Between the two wheels on each side of a machinery skate, something must tie the outer wall to the deck and the inner wall. Datum: floor at the skate's centre, x outward, y along, z up, in mm.

- Inner wall's face at x 156, outer wall's at x 294 (z 29 to 133). Deck edge at x 185, deck underside at z 125.
- Treads, x 192 to 292, come within 20 of the middle plane y = 0 on both sides.
- A pinion on y = 0, z 71, reaches z 110 and x 182; its screw head reaches x 183.4.
- A gear pan closes against it from below at z 17, x 185 to 204, with one M4 screw at x 197.
- Gear shields, 3 thick, weld to both its faces at x 185 to 188, from z 17 to 129.
- The outer wall, 12 thick, also welds to end plates at y ±186, which are 10 thick and 116 deep at the deck's edge. Each wheel lifts the wall with 15 kN at y ±85, where its axle sits in a bore of 30 at z 65.
- The outer wall pushes up on it with 16 kN. In a turn each wheel also scrubs along its axle with up to 17 kN.
- Keep it light. 400 a year.

With treads 20 mm away on both sides, a 20 mm plate on the middle plane leaves 10 mm to each. It is laser-cut from S355 and welds to both walls and the deck.

The main panel fills x 185 to 294 and stops 1.6 short of the pinion's screw head. Its top at z 129 laps the deck's edge by 4 for a weld. An arm 11 high runs on under the deck to the inner wall and passes 4 above the pinion. A radius of 6 eases the corner where the arm leaves the panel.

A window of 66 x 60 takes out 0.6 kg. It leaves a band of 23 above, and one below that tapers from 28 to 19.7 toward the outer wall. Each carries half the push, and the lower one's thin end sees the most: 8 kN × 33 / (20 × 19.7² / 6) = 204 MPa, which S355 bears. The scrub in a turn adds to this at the window's corners and the welds, and their life is to be tested. The lower edge has a flat at z 17 for the pan, with a blind M4 thread.

The tie can't carry the push to the deck by itself. Where the arm leaves the panel it is only 15 high, and would see 16 kN × 109 / (20 × 15² / 6) = 2,300 MPa, over six times what S355 bears. The pinion leaves no room for a deeper arm. So the tie isn't counted on for the push, and the designers of the outer wall and the end plates are asked to carry all of it past the tie, 15 kN to each plate: 15 kN × 101 / 16,500 mm³ = 92 MPa in the wall, at the axles' bores, and 15 kN × 109 / (10 × 116² / 6) = 73 MPa in the plates, which both bear. The scrub is too much for the arm's root as well. It acts on the wall at z 65, 56 below the root's middle, and would give up to 17 kN × 56 / (20 × 15² / 6) = 1,270 MPa. So the wall is also asked to hold the tie's outer end down, with up to 17 kN × 56 / 109 = 8.7 kN on top of the push. Half of this goes to each end plate. The scrub also grips the tread at the floor, 65 below the axle, and tilts the wheel. The two walls' middles are 150 apart, so a wheel that scrubs outward lifts the outer wall with 17 kN × 65 / 150 = 7.4 kN more, and the other one, which scrubs inward, with as much less. This puts 7.4 kN × 170 / 372 = 3.4 kN more on the nearer end plate. Together they bring the wall to (15 + 8.7 / 2 + 3.4) kN × 101 / 16,500 mm³ = 139 MPa and that plate to (15 + 8.7 / 2 + 3.4) kN × 109 / (10 × 116² / 6) = 111 MPa. The scrub bends the wall sideways too, between the tie and the end plate: 17 kN × 85 × 101 / 186 / (74 × 12² / 6) = 442 MPa at the bore if the wall's ends can turn, and about half of that if they are held fast. On top of the 139 MPa, even the half reaches what S355 bears, so the wall's designers are also asked to stiffen it sideways. The arm's root still bends as the wall gives. Its life is to be tested too, and so is the strength of the wall and the plates in a loaded turn.

CAD program (build123d, mm):

```python
"""Wall tie."""

from functools import cache
from build123d import *

DECK_X = 185
DECK_TOP = 145
DECK_T = 20
DECK_Z = DECK_TOP - DECK_T
BELLY_X = (204, 240)  # the flat for the pan ends at the first value
WALL_T, OUTER_X, OUTER_BOTTOM = 12, 294, 29
INNER_X, INNER_BOTTOM = 144, 17
TIE_T, TIE_ARM, TIE_ROOT, TIE_WINDOW, TIE_WINDOW_AT = 20, 11, 6, (66, 60), (241, 76)
EDGE_TAP_DEPTH, EDGE_DRILL_DEPTH = 11, 14
PITCH = {3: 0.5, 4: 0.7, 5: 0.8, 6: 1, 8: 1.25, 10: 1.5}
SHIELD_TOP = 129
PAN_SCREW = 4
EAR_X = 197
LOW = (Align.CENTER, Align.CENTER, Align.MIN)
CUT = Mode.SUBTRACT


def rod(d, start, way, length, mode=Mode.ADD):
    """A cylinder from a point along a direction."""
    with Locations(Plane(origin=start, z_dir=way)):
        Cylinder(d / 2, length, align=LOW, mode=mode)


def edge_tap(d, at, way):
    """A blind tapped hole."""
    rod(d, at, way, EDGE_TAP_DEPTH, CUT)
    rod(d - PITCH[d], at, way, EDGE_DRILL_DEPTH, CUT)


TIE_TAPS = [(PAN_SCREW, (EAR_X, INNER_BOTTOM, TIE_T / 2), (0, 1, 0))]


@cache
def make_wall_tie():
    """Stands between the wheels and takes their scrub in a turn from the outer wall to the deck's edge; its arm reaches over the pinion to the inner wall.
    Drawn flat: its x is the skate's x, its y the height over the floor, and its thickness runs along the skate's y, with the middle plane at z = 10."""
    inner, under = INNER_X + WALL_T, DECK_Z - TIE_ARM
    with BuildPart() as tie:
        with BuildSketch() as outline:
            Polygon((DECK_X, INNER_BOTTOM), (BELLY_X[0], INNER_BOTTOM), (OUTER_X, OUTER_BOTTOM), (OUTER_X, SHIELD_TOP), (DECK_X, SHIELD_TOP),
                    (DECK_X, DECK_Z), (inner, DECK_Z), (inner, under), (DECK_X, under), align=None)
            fillet(outline.vertices().sort_by_distance((DECK_X, under))[0], TIE_ROOT)
            with Locations(TIE_WINDOW_AT):
                RectangleRounded(*TIE_WINDOW, 12, mode=CUT)
        extrude(amount=TIE_T)
        for tap in TIE_TAPS:
            edge_tap(*tap)
    return tie.part


result = make_wall_tie()
```
